This plate is the floor of a camera drone's centre frame. It holds four arms, eight speed controllers and a circuit board. Datum: the aircraft's upright axis, x right, y rear.
- Arm clamps: on the diagonals at 92 and 130 mm radius, each 46 × 12 mm, with M4 screws 18.5 mm either side. They must stay in line.
- Each arm lifts up to 98 N at 552 mm radius.
- Frame posts, M4: (±98, ±40) and (±40, ±98).
- Controllers, M3: 68 and 104 mm out along each axis, 20 mm either side of it. They need cooling.
- Board standoffs, M3: on a 45 mm square, and at 57 mm radius on the diagonals.
- Free openings: 24 mm at (±52, ±52) for payload bushes, 12 mm at (±80, 0) for leads.
- Room: x ±113.5, y ±115.
- Damp, dusty air. 50 a year.

Each arm levers on its two clamps, 38 mm apart. The inner one presses down with 98 × 422 / 38 = 1.09 kN and the outer one pulls up with 1.19 kN, so the plate must hold both firmly and in line. I choose 2 mm 6061-T6, which also spreads the controllers' heat, and anodise it against damp.

At 50 a year, laser cutting needs no tool. The clamp holes are drilled afterwards to 4.1 mm, a close fit on M4, while the post holes have 4.5 mm and leave play for assembly.

The plate is 226 mm square. Its corners are cut off 138 mm from the centre, 2 mm beyond the outer clamps. A 24 × 30 mm window between each pair of clamps, four slots and a 28 mm centre hole take out metal where nothing is fastened.

The part in build123d (millimetres):

```python
"""Lower plate. Carries the speed controllers, whose heat it spreads, and the power board. Close holes keep the arm clamps in line."""

from build123d import *

ARM_BEARINGS = (45, 135, 225, 315)
CLEAR = {3: 3.4, 4: 4.5}  # clearance holes for M3 and M4
PLATE_T = 2
PLATE_HALF = 113
PLATE_CORNER = 31
POST_U, POST_V = 98, 40  # along and across each bay between two arms
CLAMP_RS = (92, 130)
CLAMP_SCREWS = 37
LEAD_HOLE = 12
LEAD_U = 80
ESC_U = 86
ESC_V = 20
ESC_SCREWS = 36
BOARD_HOLES = 45
CORNER_POST_R = 57
BOLT_HOLE = 4.1  # close fit on M4
MOUNTS = (104, 104)
MOUNT_ROOM = 24
ARMS = [Rot(0, 0, bearing) for bearing in ARM_BEARINGS]
BAYS = [Rot(0, 0, bearing - 45) for bearing in ARM_BEARINGS]  # right, rear, left, front
CLAMPS = [arm * Pos(r, 0, 0) for arm in ARMS for r in CLAMP_RS]
CLAMP_HOLES = [clamp * Pos(0, side * CLAMP_SCREWS / 2, 0) for clamp in CLAMPS for side in (-1, 1)]
GEAR_POSTS, SHELL_POSTS = ([bay * Pos(POST_U, side * POST_V, 0) for bay in bays for side in (-1, 1)] for bays in (BAYS[::2], BAYS[1::2]))
ESC_BAYS = [(BAYS[(k + lower) % 4], -1 if lower else 1) for k in range(4) for lower in (0, 1)]  # two in each bay, one either side of its axis
ESCS = [bay * Pos(ESC_U, side * ESC_V, 0) for bay, side in ESC_BAYS]
ESC_HOLES = [esc * Pos(end * ESC_SCREWS / 2, 0, 0) for esc in ESCS for end in (-1, 1)]
BOARD_POSTS = GridLocations(BOARD_HOLES, BOARD_HOLES, 2, 2).locations
CORNER_POSTS = [arm * Pos(CORNER_POST_R, 0, 0) for arm in ARMS]
MOUNT_HOLES = GridLocations(*MOUNTS, 2, 2).locations
SIDES = BAYS[::2]
LEAD_HOLES = [side * Pos(LEAD_U, 0, 0) for side in SIDES]


def plate_blank():
    """The outline, the holes for the posts, and a window between the two clamps of each arm."""
    with BuildSketch() as blank:
        Rectangle(2 * PLATE_HALF, 2 * PLATE_HALF)
        chamfer(blank.vertices(), PLATE_CORNER)
        fillet(blank.vertices(), 6)
        with Locations(GEAR_POSTS + SHELL_POSTS):
            Circle(CLEAR[4] / 2, mode=Mode.SUBTRACT)
        with PolarLocations(sum(CLAMP_RS) / 2, 4, ARM_BEARINGS[0]):
            RectangleRounded(24, 30, 6, mode=Mode.SUBTRACT)
    return blank.sketch


def lower_plate_blank():
    with BuildSketch() as blank:
        add(plate_blank())
        with Locations(ESC_HOLES + BOARD_POSTS + CORNER_POSTS):
            Circle(CLEAR[3] / 2, mode=Mode.SUBTRACT)
        Circle(14, mode=Mode.SUBTRACT)
        with Locations(MOUNT_HOLES):
            Circle(MOUNT_ROOM / 2, mode=Mode.SUBTRACT)
        with Locations(LEAD_HOLES):
            Circle(LEAD_HOLE / 2, mode=Mode.SUBTRACT)
        with PolarLocations(42, 4):
            SlotOverall(36, 16, rotation=90, mode=Mode.SUBTRACT)
    return blank.sketch


with BuildPart() as plate:
    extrude(lower_plate_blank(), PLATE_T)
    with Locations(CLAMP_HOLES):
        Hole(BOLT_HOLE / 2)

result = plate.part
```
